Under the turntable of a toy digger, this disc carries the turntable on its bearing and limits its swing to 35° each way. The datum is the swing axis, an M3 screw, with 0° along the arm. The turntable, 53 mm across, lies on top. Below is a fixed thrust disc, 30 mm across, leaving 2.5 mm between the two. At mid swing a fixed peg stands at 0°, centred 18.5 mm out, 8 mm wide and 2.5 mm thick radially; it rises 1.9 mm into that space, has its top corners eased by 0.5 mm and takes up to 21 N. Two M2 nuts, 4 mm across flats and 1.6 mm high, hang from the turntable 19.5 mm out at ±90°. 20,000 a year.

One flat piece can do both jobs: a full core to run on and a rim with a gap to stop the swing. I cut it by laser from 2.5 mm plywood, which fills the space.

The core stays a whole 30 mm circle, matching the thrust disc. The rim is 41 mm across, just past the peg's outer corners at 20.2 mm radius, so the peg meets it over its full thickness. The gap's flanks are set 4 mm outside the ±35° lines and parallel to them. The 8 mm peg therefore lands flat, not on a corner. Below the peg's eased corners the contact is 2.5 × 1.4 mm, and 21 N gives 6 MPa.

The stop angle depends on how the disc is turned when it is glued on. Two notches, 4.8 mm wide, fit round the hanging nuts and set it, so the builder needs no protractor. But they fit just as well half a turn round, and then the rim lies over the peg through the whole swing and the turntable can't seat. The building instructions must therefore show, before the glue goes on, the gap on the arm's side, away from the ear on the turntable's edge that holds the crank pin.

The part in CadQuery (millimetres):

```python
"""Stop disc."""

from math import cos, radians, sin
import cadquery as cq

PLY = 2.5  # basswood model plywood, within 0.2
PIN_HOLE = 3.2  # an M3 screw runs in it
TRAVEL = dict(  # degrees, for each of the digger's four axes; only the swing shapes this disc
    bucket=(30, -62),
    stick=(52, -2),
    boom=(-19, 24),
    swing=(-65, 5),  # both ends at the stop peg: 35 each way from mid swing at -30
)
THRUST_D, STOP_DISC_D, NUT_NOTCH = 30, 41, 4.8  # the stop disc, under the turntable, runs on the thrust disc
PEG_W = 8
MAST_SCREW_PITCH = 39
SWING_SPAN = TRAVEL["swing"][1] - TRAVEL["swing"][0]


def polar(r, angle):
    return cq.Vector(r * cos(radians(angle)), r * sin(radians(angle)))


# the peg's edges meet these flanks squarely
apex = cq.Vector(-PEG_W / 2 / sin(radians(SWING_SPAN / 2)), 0)
gap = (
    cq.Workplane("XY")
    .polyline([apex, apex + polar(STOP_DISC_D, -SWING_SPAN / 2), apex + polar(STOP_DISC_D, SWING_SPAN / 2)])
    .close()
    .extrude(PLY)
)

notch_r = MAST_SCREW_PITCH / 2 + PLY / 2

disc = (
    cq.Workplane("XY")
    .circle(STOP_DISC_D / 2)
    .extrude(PLY)
    .cut(gap)
    .union(cq.Workplane("XY").circle(THRUST_D / 2).extrude(PLY))
    .pushPoints([(0, 0)])
    .circle(PIN_HOLE / 2)
    .cutBlind(PLY)
    .pushPoints([(0, notch_r), (0, -notch_r)])  # the mast's nuts clock the disc
    .slot2D(PLY + NUT_NOTCH, NUT_NOTCH, 90)
    .cutBlind(PLY)
)

result = disc
```
